Behind the beam of a desktop robot, a stepper motor sticks out through an opening. It needs a guard that keeps fingers off and lets heat out. Datum: the motor's axis on the beam's flat back face, x to the right, z up.
- Motor: 60 mm square, standing 14 mm out of the face
- Opening to hide: from the beam's left end, x -32, to x 32, z ±32
- End cap on the beam's left end: x -40 to -32, over the beam's full height, flush with the back face; it closes the opening's left side
- Two posts on the beam, 40 mm long, with M4 threads in their ends, at x 45, z -33 and x 45, z 32
- Room: x from -40, z -56 to 55, and 45 mm back from the face
- Indoor bench use, no load beyond a hand leaning on it
- 300 a year

An open box does this job, and at 300 a year a folded one needs no tool. It is laser-cut from 1.21 mm DC01, with four walls folded up from one blank, then painted. The top and bottom walls run the full width and close the corners, so nothing is welded.

The box is 99 x 107 mm and covers the opening on all sides. Its floor sits on the two posts, 40 mm from the beam, which leaves 26 mm of air behind the motor. The walls stop 0.3 mm short of the beam and its end cap, so the floor bears on the posts and the rim can't hold it off.

Six slots of 40 x 4 mm, 9 mm apart, lie right behind the motor and let the warm air out. Two plain holes take the M4 screws.

The model, in CadQuery:

```python
"""Motor cover. The motor's axis lies at x = -220, y = 613; y points up, and z runs from the floor's outer face toward the beam."""

import cadquery as cq

SHEET = 1.21
CLEAR = {2.5: 2.9, 3: 3.4, 4: 4.5, 5: 5.5, 6: 6.6, 8: 9}

BEAM_Z = (557, 668)
Y_MID = (10, 613)
HOOD_BOX_X, HOOD_BOX_D, HOOD_BOX_POSTS = (-259, -160), 40, [(-175, 580), (-175, 645)]


def folded(plane, span, z, t):
    """The section of a sheet folded up at both ends of a span; the inner radius is t."""
    a, b = span
    return (
        plane.moveTo(a, z[1])
        .lineTo(a, z[0] + 2 * t)
        .tangentArcPoint((2 * t, -2 * t))
        .lineTo(b - 2 * t, z[0])
        .tangentArcPoint((2 * t, 2 * t))
        .lineTo(b, z[1])
        .lineTo(b - t, z[1])
        .lineTo(b - t, z[0] + 2 * t)
        .tangentArcPoint((-t, -t))
        .lineTo(a + 2 * t, z[0] + t)
        .tangentArcPoint((-t, t))
        .lineTo(a + t, z[1])
        .close()
    )


def open_box(x, y, z, t):
    """A sheet folded up on four sides from a floor at z[0]; the walls across x run on to close the corners."""
    across_x = cq.Workplane("XZ", origin=(0, y[0] + 2 * t, 0))
    across_y = cq.Workplane("YZ", origin=(x[0] + 3 * t, 0, 0))
    body = folded(across_x, x, z, t).extrude(-(y[1] - y[0] - 4 * t))
    body = body.union(folded(across_y, y, z, t).extrude(x[1] - x[0] - 6 * t))
    for wall in (y[0], y[1] - t):
        wing = cq.Workplane("XY", origin=(x[0], wall, z[0] + 3 * t)).box(
            x[1] - x[0], t, z[1] - z[0] - 3 * t, centered=False
        )
        body = body.union(wing)
    return body


cover = open_box(HOOD_BOX_X, (BEAM_Z[0] + 2, BEAM_Z[1] - 2), (0, HOOD_BOX_D + SHEET - 0.3), SHEET)

posts = cq.Workplane("XY").pushPoints(HOOD_BOX_POSTS).circle(CLEAR[4] / 2).extrude(SHEET)
cover = cover.cut(posts)

vent = cq.Sketch().rect(40, 4).vertices().fillet(1.9)
vents = cq.Workplane("XY", origin=(-218, Y_MID[1], 0)).rarray(1, 9, 1, 6).placeSketch(vent).extrude(SHEET)
cover = cover.cut(vents)

result = cover
```
